Keep fingers off 310 V in a servo drive that hangs upright and cools by natural draught. x runs right, y up (0–160), z out from the cabinet wall.

The chassis has a back plate up to z 3.6 and a barb at each end: x 11–17, catching at z 16, tips at y 0.07 and 159.93. Its fins stay open: right of x 24.5 up to z 61, and right of x 32 from there to z 86. At the lower end an earth tab, x 23.5–44.5, z 41.6–48, juts out to y -15.4. Capacitors reach x 40.2.

Front parts, at (x,y): D-sub (16.5,103.5), posts 47.04 apart; IEEE 1394 socket (16.5,69); terminal plug, 12x57.5, (17,32.4); 3 mm lamp (6.9,49.8); display, 25.5x10, (22,151.3), top z 140; four 3.25 mm keys, y 141.6, x 13.2 onward every 6.2, tops z 143. A blue strip, 0.3 thick, is glued flush into the front: y 0.8–134.7, its right edge at x 40.2, its left at x 32.8 up to y 77.3 and at x 25 from y 81.6.

A lid covers display and keys, flush at z 145. Its 3.2 mm eyes, x 0.4–2.3 and 38.7–40.6, turn about y 157, z 139.8, each braked by a 3x1 O-ring squeezed to 0.8 between eye and shell; its latch, x 21, hooks behind z 138. 20,000 yearly.

Live parts inside call for a flame-retardant plastic, and the many openings for a moulding: PC-ABS V0 with 2 mm walls.

It is a box open at the back, pushed on from the front. Its rim stands on the back plate, and a window in each end wall snaps over a barb by 0.8 mm, so no screws are needed. The walls lean 0.5° to leave the mould.

The right side stops at z 86.5 and leaves the fins in free air. Beside the boards, each end wall has twelve slots, so air enters below and leaves above. They are 2 mm wide, too narrow for a finger.

The front lies at z 145. Above y 135 it drops to 141.5, which lets the lid close flush while the keys still stand 1.5 mm proud. Notches at the top corners hold 3 mm hinge pins, moulded on, and a lip at z 138 takes the latch. Slides form the end walls' openings and the pins.

The part in build123d (millimetres):

```python
"""Shell."""

import math
from build123d import *

SHUT_OFF = 3                            # edges lean so far where the halves of a mould shut on each other
FRONT_W, DRIVE_H = 41, 160
DEPTH, WALL, DRAFT, FRONT_RELIEF = 145, 2, 0.5, 0.5
INSIDE_R = WALL / 2                     # the shell's inside corners
PANEL_Y, PANEL_Z = 135, 141.5           # the sunken display panel
SHOULDERS = [(43.5, 137), (46, 131)]    # the right side steps out twice
SIDE_END, SIDE_SLOT = 86.5, (22, 44)
STRIP = [(25, 134.7), (40.2, 134.7), (40.2, 0.8), (32.8, 0.8), (32.8, 77.3), (25, 81.6)]
STRIP_T = 0.3
BORDER = [(23.3, 135.5), (23.3, 80.6), (31.1, 76.3), (31.1, -0.5)]
DISPLAY_AT = (22, 151.3)
DISPLAY = (25.5, 10, 6)
KEYS = 4
KEY_X = 13.2
KEY_PITCH = 6.2
KEY_Y = 141.6
LATCH_X, LATCH_W = 21, 5.4
CATCH_Z = 138
HINGE = (157, 139.8)
HINGE_PIN = 3
PIN_L = 2.3
EAR_IN, EAR_FLOOR, EAR_FROM = 3.1, SHOULDERS[0][1], 153.5   # notches for the cover's ears
COLUMN_X = 16.5                         # the three front connectors stand in one column
DSUB_Y, DSUB_POSTS = 103.5, 47.04       # D-sub shell size 3, 44 ways
LINK_Y = 69                             # IEEE 1394 socket, six ways
WAYS = 11
PITCH = 5.08
STRIP_Y = 7
STRIP_MID = STRIP_Y + PITCH * (WAYS - 1) / 2
LAMP_AT = (6.9, 49.8)
VENT_X, VENT_W, VENT_ROWS = (4, 8.5, 13, 17.5), 2, [(28, 54), (59, 85), (92, 122)]
PLATE_T = 4
PLATE_FALL = 0.4                        # draft of the back plate's top, each way from the base
RAISED_X = 29
BASE_T = 3
FINS = 10
FIN_Z = 10.7
FIN_PITCH = 8.2
RISER = 6
TAB_X = (23.5, 44.5)
WALL_EDGES = (TAB_X[0] - 0.8, RAISED_X + BASE_T)  # the end walls stop short of the fins
BARB_X = (11, 17)
BARB_Z = 16
SHELL_PLAY = 0.2
RIM_Z = PLATE_T - PLATE_FALL            # the shell's rim stands on the back plate
BOARD_X = 8.6                           # underside of power and control board, whose x and y are the drive's y and z
tan = lambda degrees: math.tan(math.radians(degrees))
FIN_LEVELS = [FIN_Z + k * FIN_PITCH for k in range(FINS)]
KEY_XS = [KEY_X + k * KEY_PITCH for k in range(KEYS)]
lean = lambda z: (DEPTH - z) * tan(DRAFT)   # how far the shell's walls have spread at z


def outline(points, plane=Plane.XY):
    """A sketch through points (x, y), or (x, y, corner radius)."""
    with BuildSketch(plane) as sketch:
        with BuildLine():
            Polyline(*[p[:2] for p in points], close=True)
        make_face()
        for x, y, r in (p for p in points if len(p) > 2):
            fillet(sketch.vertices().sort_by_distance((x, y, 0))[0], r)
    return sketch.sketch


def half_section(points):
    """The sketch of a turned shape: points (diameter, z)."""
    return outline([(p[0] / 2, *p[1:]) for p in points], Plane.XZ)


def panel(x0, x1, y0, y1, plane=Plane.XY, r=0):
    return outline([(x, y, r) if r else (x, y) for x, y in ((x0, y0), (x1, y0), (x1, y1), (x0, y1))], plane)


def discs(places, d, plane=Plane.XY):
    with BuildSketch(plane) as sketch:
        with Locations(*places):
            Circle(d / 2)
    return sketch.sketch


level = Plane.XY.offset
across = Plane.YZ.offset                # local x and y are y and z
along = lambda y: Plane.XZ.offset(-y)   # local x and y are x and z; the normal is -y


def shell_body(wall=0):
    """The drive's skin, or with wall the room inside it."""
    (x1, z1), (x2, z2), w, foot = *SHOULDERS, wall, RIM_Z - wall
    round_ = lambda *p: p if wall else (*p, 0.7)
    end = [(w - lean(foot), foot), round_(w - lean(DEPTH - w), DEPTH - w), round_(FRONT_W - w, DEPTH - w), (FRONT_W - w + 0.1, z1 - w), round_(x1 - w - 0.1, z1 - w), (x1 - w, z2 - w),
           round_(x2 - w, z2 - w), (x2 - w + lean(foot) - lean(z2 - w), foot)]
    side = [(w - lean(foot), foot), round_(w - lean(DEPTH - w), DEPTH - w), (PANEL_Y - w, DEPTH - w), (PANEL_Y - w + 0.06, PANEL_Z - w),
            (DRIVE_H - w, PANEL_Z - w) if wall else (DRIVE_H, PANEL_Z, 2), (DRIVE_H - w + lean(foot) - lean(PANEL_Z - w), foot)]
    with BuildPart() as body:
        extrude(outline(end, along(-5)), DRIVE_H + 10, dir=(0, 1, 0))
        extrude(outline(side, across(-5)), 60, dir=(1, 0, 0), mode=Mode.INTERSECT)
        if wall:
            fillet([edge for edge in body.edges() if edge.center().Z > RIM_Z and not edge.is_interior], INSIDE_R)
    return body.part


side_slot = lambda: panel(SHOULDERS[0][0] - 1.3, SHOULDERS[0][0] + 0.3, *SIDE_SLOT, level(SHOULDERS[1][1] + 2))


def fin_opening():
    (low, high), riser = WALL_EDGES, FIN_LEVELS[RISER] + 2
    return outline([(low, 0), (50, 0), (50, SIDE_END), (high + 0.3, SIDE_END), (high, riser), (low + 0.6, riser)], along(-5))


front_relief = lambda: panel(BOARD_X - 0.5, COLUMN_X + 7, WALL + INSIDE_R + 0.1, DSUB_Y + 27.5, level(DEPTH - WALL), 1)  # the wall stands clear of header and D-sub flange


def front_windows(z):
    with BuildSketch(level(z)) as windows:
        with Locations((COLUMN_X, DSUB_Y)):
            Rectangle(10.8, DSUB_POSTS - 0.5)
            with Locations((0, -DSUB_POSTS / 2), (0, DSUB_POSTS / 2)):
                Circle(3.3)
        with Locations((COLUMN_X + 0.2, LINK_Y)):
            Rectangle(16.4, 10.2)
            Rectangle(21.4, 4.8)
        with Locations((COLUMN_X + 0.5, STRIP_MID)):
            Rectangle(12.6, PITCH * WAYS + 2.2)
        with Locations(LAMP_AT):
            Circle(1.75)
    return windows.sketch


(dx, dy), (dw, dh, _), under = DISPLAY_AT, DISPLAY, PANEL_Z - WALL
with BuildPart() as shell:
    add(shell_body())
    add(shell_body(WALL), mode=Mode.SUBTRACT)
    extrude(fin_opening(), DRIVE_H + 10, dir=(0, 1, 0), mode=Mode.SUBTRACT)
    # hinge: a notch with a pin at each top corner
    for x, way in ((0, 1), (FRONT_W, -1)):
        extrude(panel(*sorted((x + way * 0.8, x + way * (EAR_IN + WALL))), EAR_FROM - WALL, DRIVE_H - 0.8, level(under + 0.5)), EAR_FLOOR - WALL - under - 0.5, taper=0.6)
        extrude(panel(EAR_FROM, DRIVE_H + 2, EAR_FLOOR, DEPTH, across(x + way * EAR_IN)), -way * (EAR_IN + 0.6), mode=Mode.SUBTRACT)
        revolve(Pos(x + way * EAR_IN, *HINGE) * Rot(0, -90 * way, 0) * half_section([(0, 0), (HINGE_PIN, 0), (HINGE_PIN, PIN_L - 0.3), (HINGE_PIN - 0.6, PIN_L), (0, PIN_L)]), Axis((0, *HINGE), (1, 0, 0)))
    extrude(front_windows(DEPTH), -WALL - 0.1, mode=Mode.SUBTRACT)
    extrude(front_relief(), FRONT_RELIEF, taper=SHUT_OFF, mode=Mode.SUBTRACT)
    window = (dx - dw / 2 - 0.35, dx + dw / 2 + 0.35, dy - dh / 2 - 0.35, dy + dh / 2 + 0.35)
    extrude(panel(*window, level(under)), WALL, mode=Mode.SUBTRACT)
    extrude(panel(*window, level(under + 0.65)), WALL - 0.65, taper=-45, mode=Mode.SUBTRACT)
    extrude(discs([(x, KEY_Y) for x in KEY_XS], 4, level(under)), WALL, mode=Mode.SUBTRACT)
    extrude(panel(LATCH_X - LATCH_W / 2 - 0.4, LATCH_X + LATCH_W / 2 + 0.4, PANEL_Y + 0.06, PANEL_Y + 3.3, level(under)), WALL, mode=Mode.SUBTRACT)
    extrude(panel(LATCH_X - LATCH_W / 2, LATCH_X + LATCH_W / 2, PANEL_Y - WALL + 0.5, PANEL_Y + 0.06, level(under)), CATCH_Z - under, taper=1)
    # recess of the blue strip, and the groove that borders it
    with BuildSketch(level(DEPTH)):
        Polygon(*STRIP, align=None)
        offset(amount=0.1, kind=Kind.INTERSECTION)
        with BuildLine():
            Polyline(*BORDER)
        trace(line_width=0.6)
    extrude(amount=-STRIP_T, dir=(0, 0, 1), mode=Mode.SUBTRACT)
    extrude(side_slot(), -2 * WALL - INSIDE_R, taper=-SHUT_OFF, mode=Mode.SUBTRACT)
    # vents and the windows for the barbs, in both end walls
    with BuildSketch(along(-5)) as vents:
        for z0, z1 in VENT_ROWS:
            with Locations(*[(x, (z0 + z1) / 2) for x in VENT_X]):
                SlotOverall(z1 - z0, VENT_W, rotation=90)
        with Locations((sum(BARB_X) / 2, BARB_Z - SHELL_PLAY)):
            Rectangle(BARB_X[1] - BARB_X[0] + 2 * SHELL_PLAY, 4.5, align=(Align.CENTER, Align.MIN))
    extrude(vents.sketch, DRIVE_H + 10, dir=(0, 1, 0), mode=Mode.SUBTRACT)

result = shell.part
```
